An upright air cylinder, 25 mm in diameter, is fixed at its foot behind a robot's mast head and needs a steady near its top, 243 mm higher, because the cord that leaves it pulls sideways with up to 155 N at this level. The steady spans two upright plates whose inner faces are 80 mm apart, set evenly about the cylinder's axis; their rear edges are 36 mm ahead of the axis, and each has two 4.5 mm holes, 42 and 55 mm ahead of it, at one height. The barrel must slide in from above without being scratched, and one steady is made a year.

The barrel has to slide through without scratches, so I choose acetal, 12 mm thick. It is soft against the metal and stiff enough here. The shape is flat, so a mill cuts outline and bore from plate in one clamping, and the holes in its ends are drilled afterwards. It must not go on a laser: acetal catches fire easily there and gives off formaldehyde.

It is a T. The crossbar, 80 x 28 mm, fills the space between the plates and starts level with their rear edges. A neck 37.4 mm wide runs back to a round eye with a 25.4 mm bore, which gives the barrel 0.4 mm of play and leaves 6 mm of wall. The two inner corners between neck and crossbar are drawn sharp, but a 6 mm cutter leaves a radius of 3 mm in them; it touches nothing and strengthens the neck's root, so it may stay. The cord's 155 N on the eye's two walls, 6 x 12 mm each, is about 1 MPa.

Each end of the crossbar has two 3.3 mm pilot holes, 16 deep, in the middle of its thickness. Tapping screws go in through the plates, so no nuts have to be held between them.

The model, in build123d:

```python
"""Upper mount."""

from build123d import *

MAST_W = 80
PIVOT_X = -396
HEAD_BACK = 10
ASSIST_X = -421
ASSIST_D = 25
MOUNT_T, MOUNT_L, MOUNT_SCREWS, MOUNT_PILOT = 12, 28, (17, 30), 3.3


def discs(spots, d):
    with BuildSketch() as sketch:
        with Locations(*spots):
            Circle(d / 2)
    return sketch.sketch


def patch(x0, x1, y0, y1, radius=0):
    with BuildSketch() as sketch:
        with Locations(((x0 + x1) / 2, (y0 + y1) / 2)):
            Rectangle(abs(x1 - x0), abs(y1 - y0))
        if radius:
            fillet(sketch.vertices(), radius)
    return sketch.sketch


def grow(sketch, start, end, plane=Plane.XY):
    extrude(plane.offset(start) * sketch, end - start, dir=plane.z_dir)


def cut(sketch, start, end, plane=Plane.XY):
    extrude(plane.offset(start) * sketch, end - start, dir=plane.z_dir, mode=Mode.SUBTRACT)


def boss(d, start, end, spots=((0, 0),), plane=Plane.XY):
    grow(discs(spots, d), start, end, plane)


def drill(d, start, end, spots=((0, 0),), plane=Plane.XY):
    cut(discs(spots, d), start, end, plane)


SIDEWAYS = Plane.XZ  # sketch x and y are the piece's x and z; it faces -y
MOUNT_BACK = HEAD_BACK + 1 + PIVOT_X - ASSIST_X
MOUNT_PILOTS = [(x + PIVOT_X - ASSIST_X, MOUNT_T / 2) for x in MOUNT_SCREWS]
MOUNT_PILOT_DEPTH = 16
bore = ASSIST_D + 0.4

with BuildPart() as mount:
    grow(patch(MOUNT_BACK, MOUNT_BACK + MOUNT_L, -MAST_W / 2, MAST_W / 2), 0, MOUNT_T)
    grow(patch(0, MOUNT_BACK, -bore / 2 - 6, bore / 2 + 6), 0, MOUNT_T)
    boss(bore + 12, 0, MOUNT_T)
    drill(bore, 0, MOUNT_T)
    for s in (-1, 1):
        drill(MOUNT_PILOT, s * MAST_W / 2, s * (MAST_W / 2 - MOUNT_PILOT_DEPTH), MOUNT_PILOTS, SIDEWAYS)

result = mount.part
```
